Two steered wheels share one crosswise beam at each end of a robot. The beam holds the tops of both steering housings and carries both steering servos.

Datum: the beam's middle, on its underside; x across, y towards the robot's middle; in mm.
- Housings below, at x ±210: spigot 52 and 4 high, four M5 threads on a 63 circle.
- Servos below, at x ±142.5: pilot 50 and 3 high, four M5 threads on a 70 circle. Each drives a gear on the housing's axis, so the 67.5 between them must hold.
- Frame: a fixed M6 thread at x ±238, y 50. Side walls at x ±250.
- Steering must stop just beyond ±90°. Two 8 mm pins hang from the gear at 34 radius, with their lower ends at z 12.
- Loads: 820 N sideways or lengthwise at each housing; 20 N m peak steering torque.
- 120 a year.

Everything that matters here is a position in one plane, so a flat plate will do. I cut it from 6 mm 6061 by laser, then finish the two 52 mm and two 50 mm bores in one set-up. That fixes the gear centres without any adjustment. A small chamfer below each bore leads the spigots in.

The plate is 498 mm long and 80 mm wide, with 1 mm to each frame wall. At both ends a 24 mm wide ear runs out to the frame's screw.

For the end stop, a hole at 34 mm from each housing's axis holds an 8 mm dowel. The laser is too coarse for that press fit, so I cut both holes small and ream them to 7.97 mm. It lies between the two bores, with about 4 mm of metal on either side.

A 170 × 40 mm window in the middle saves about 110 g. The two 20 mm strips beside it have 240 mm² together, so 820 N along the beam is only 3.4 MPa.

CAD program (build123d, mm):

```python
"""Steering bridge. Its two ears point to the middle of the robot."""

import math
from build123d import *

CLEAR = {3: 3.4, 4: 4.5, 5: 5.5, 6: 6.6}
LEAD_IN = 0.5
PRESS = 0.03
UP = (0, 0, 1)
DOWN = (0, 0, -1)
HANGING = (Align.CENTER, Align.CENTER, Align.MAX)


def ring_of(d, count, z, first=45, x=0, y=0):
    """Points on a pitch circle."""
    return [(x + d / 2 * math.cos(a), y + d / 2 * math.sin(a), z) for a in (math.radians(first + 360 * k / count) for k in range(count))]


WHEEL_X = 210
WHEEL_Y = 195
HOUSING_R = 37
HOUSING_PILOT = 52
HOUSING_PCD = 63
BRIDGE_T = 6
BRIDGE_W = 80
GEAR_M = 1.5
GEAR_TEETH = 58
PINION_TEETH = 32
GEAR_CENTRES = GEAR_M * (GEAR_TEETH + PINION_TEETH) / 2
SERVO_PILOT = 50
SERVO_PCD = 70
STOP_R = 34
STOP_PIN = 8
STAY = (238, 145)
STAY_W = 24


def bore(points, way, d, depth):
    """Holes whose mouths lie at the points and look along way."""
    with Locations(*[Plane(origin=p, z_dir=way) for p in points]):
        Cylinder(d / 2, depth, align=HANGING, mode=Mode.SUBTRACT)


def lead_in(points, way, d, size=LEAD_IN):
    """Chamfers the mouths of such holes."""
    with Locations(*[Plane(origin=p, z_dir=way).offset(1) for p in points]):
        Cone(d / 2 - 1, d / 2 + size + 1, size + 2, align=HANGING, mode=Mode.SUBTRACT)


def seat(points, way, d, depth):
    """Bores with a lead-in."""
    bore(points, way, d, depth)
    lead_in(points, way, d)


def outline(points, radius=0):
    """A polygon, with all corners rounded if a radius is given."""
    if sum(a[0] * b[1] - b[0] * a[1] for a, b in zip(points, points[1:] + points[:1])) < 0:
        points = points[::-1]
    with BuildSketch() as sketch:
        Polygon(*points, align=None)
        if radius:
            fillet(sketch.vertices(), radius)
    return sketch.sketch


def whole(half):
    """A half outline and its mirror image, anticlockwise."""
    return [*half, *[(-a, b) for a, b in half[::-1]]]


def rounded(width, height, radius, x=0, y=0):
    """A rounded rectangle; a slot if the radius is half its height."""
    with BuildSketch() as sketch:
        with Locations((x, y)):
            SlotOverall(width, height) if radius == height / 2 else RectangleRounded(width, height, radius)
    return sketch.sketch


def along_z(plane_z, sketch, amount, mode=Mode.ADD):
    """Extrudes an (x, y) sketch upward from a plane."""
    extrude(Plane.XY.offset(plane_z) * sketch, amount=amount, dir=UP, mode=mode)


CUT = Mode.SUBTRACT

with BuildPart() as bridge:
    end, half, ear = WHEEL_X + HOUSING_R + 2, BRIDGE_W / 2, WHEEL_Y - STAY[1] + 10
    along_z(0, outline(whole([(end, -half), (end, ear), (end - STAY_W, ear), (end - STAY_W, half)]), 7), BRIDGE_T)
    along_z(0, rounded(170, 40, 12), BRIDGE_T, CUT)
    for side in (1, -1):
        x, motor = side * WHEEL_X, side * (WHEEL_X - GEAR_CENTRES)
        seat([(x, 0, 0)], DOWN, HOUSING_PILOT, BRIDGE_T)
        seat([(motor, 0, 0)], DOWN, SERVO_PILOT, BRIDGE_T)
        bore(ring_of(HOUSING_PCD, 4, BRIDGE_T, x=x) + ring_of(SERVO_PCD, 4, BRIDGE_T, x=motor), UP, CLEAR[5], BRIDGE_T)
        bore([(x - side * STOP_R, 0, BRIDGE_T)], UP, STOP_PIN - PRESS, BRIDGE_T)
        bore([(side * STAY[0], WHEEL_Y - STAY[1], BRIDGE_T)], UP, CLEAR[6], BRIDGE_T)

result = bridge.part
```
